In a trip-free breaker this lever holds the contact links until a latch lets it go. Positions are (toward the line end, up) in mm from its 4 mm pivot pin, with the lever latched.
- The latch's lower edge is at (-42, 10.6). It must overlap the lever by 0.8.
- Two upper links, 18.2 over their outer faces, hang from 3 mm rivets at (-17.3, 21).
- Their 4 mm knee pin, snapping forward at each closing, must stop at (-7.6, -1.5). Spring and links then press up there with about 210 N.
- Released, the latched end rises. After 17° a fixed 4 mm pin at (13, 2.5) stops the lever.
- The yoke's 4 mm reset pin waits at (0, 17) when tripped. Moving to (-7.5, 18.5), it must turn the lever back to 2° past the latch.
- The yoke's legs are 23.2 apart inside.
- 5,000 operations; yearly need 3,000.

The latch should carry little force, since its friction decides when the breaker trips. The lever's nose is therefore 42 mm from the pivot, while the load acts at 7.6 mm: 210 × 7.6 / 42 = 38 N at the latch.

It is a channel of 1.5 mm DC01, with the nose as its web, so both links are carried alike. Its sides stand 0.2 mm clear of each link and 0.8 mm clear of each yoke leg.

Laser cutting suits 3,000 a year and the many working edges. One edge touches the knee pin where the links must stop. A tail meets the fixed pin after 17°. A straight horn lies against the yoke's reset pin when tripped, and is sloped so that the pin's travel turns the lever 19°.

Case-hardening resists wear at the nose and the knee pin's blows, to be tested. The nose is ground afterwards, because the overlap is only 0.8 mm.

The model, in OpenSCAD:

```openscad
// Cradle: the lever, latched. y points to the line end and z up, but the
// origin is the breaker's: the lever's pivot pin is at y 9, z 40.5.

$fn = 96;

T = 1.5;

// A point of a plane, swung about another.
function turned(point, about, angle) =
    let (u = point[0] - about[0], v = point[1] - about[1])
    about + [u * cos(angle) - v * sin(angle), u * sin(angle) + v * cos(angle)];

function polar(radius, angle, about = [0, 0]) =
    about + radius * [cos(angle), sin(angle)];

function heading(start, end) = atan2(end[1] - start[1], end[0] - start[0]);

SEAM = 62;
SHAFT = [-35, 16];
CRANK_R = 46;
CRANK_MID = 10;
SWING = 24;
SADDLE_Y = -8;
DRIVE_PIN = polar(CRANK_R, CRANK_MID, SHAFT);
KNOB = [SADDLE_Y, 100.5];
YOKE = [0, 32.5];
CRADLE = [9, 40.5];
TRIP_BAR = [-33, SEAM];
LINK_TOP = [-8.3, 61.5];
LINK_FOOT = [10, 16];
OVER_CENTRE = 1.5;
RESET_PIN = [9, 57.5];
STOP_PIN = [22, 43];
LINK = norm(LINK_FOOT - LINK_TOP) / 2 / cos(OVER_CENTRE);
KNEE = polar(LINK, heading(LINK_TOP, LINK_FOOT) + OVER_CENTRE, LINK_TOP);
CRADLE_X = 9.3;
TRIP = 17;
OVERSET = 2;
NOSE = [TRIP_BAR[0] - 0.8, 51];  // the cradle's edge under the latch

// How far the operating crank moves the yoke's knob toward the line end.
function lift(crank) = polar(CRANK_R, CRANK_MID - crank, SHAFT)[1] - DRIVE_PIN[1];

// The yoke's turn toward off.
function lean(crank) =
    let (reach = norm(KNOB - YOKE))
    asin((KNOB[0] - YOKE[0]) / reach) - asin((KNOB[0] + lift(crank) - YOKE[0]) / reach);

KNEE_D = 4;

y = NOSE[0];
z = NOSE[1];
slant = heading(LINK_TOP, KNEE);
lobe = polar(KNEE_D / 2, slant + 90, KNEE);  // stops the knee pin
tail = [for (p = [[-10, -8.5], [-3, 2], [2, 2], [2, 5.7]]) turned(STOP_PIN + p, CRADLE, TRIP)];
first = turned(RESET_PIN, CRADLE, TRIP);
last = turned(turned(RESET_PIN, YOKE, lean(SWING)), CRADLE, -OVERSET);
rise = heading(first, last);
// holds the tripped yoke midway; the yoke's pin presses it past the latch
horn = [for (along = [-8, 13]) polar(along, rise, polar(2, rise + 90, first))];

// The room between the cheeks, with the sheet's inside radius.
module inside(end) {
    offset(r = T) offset(delta = -T)
        translate([-CRADLE_X, y + T])
            square([2 * CRADLE_X, end - y - T]);
}

// Sheet of thickness T, bent round the nose.
module sheet() {
    translate([0, 0, 30])
        linear_extrude(40)
            difference() {
                offset(r = T) inside(30);
                inside(40);
            }
}

// The cradle from the side.
module side() {
    difference() {
        polygon(concat(
            [[y - 3, z - 7], [y + 5, z - 7], polar(-8, slant, lobe), polar(4, slant, lobe)],
            tail,
            horn,
            [polar(4, 125, LINK_TOP), [y + 5.5, z], [y - 3, z]]
        ));
        translate(CRADLE) circle(d = 4.2);
        translate(LINK_TOP) circle(d = 3.1);
    }
}

intersection() {
    sheet();
    rotate([90, 0, 90])
        linear_extrude(40, center = true)
            side();
}
```
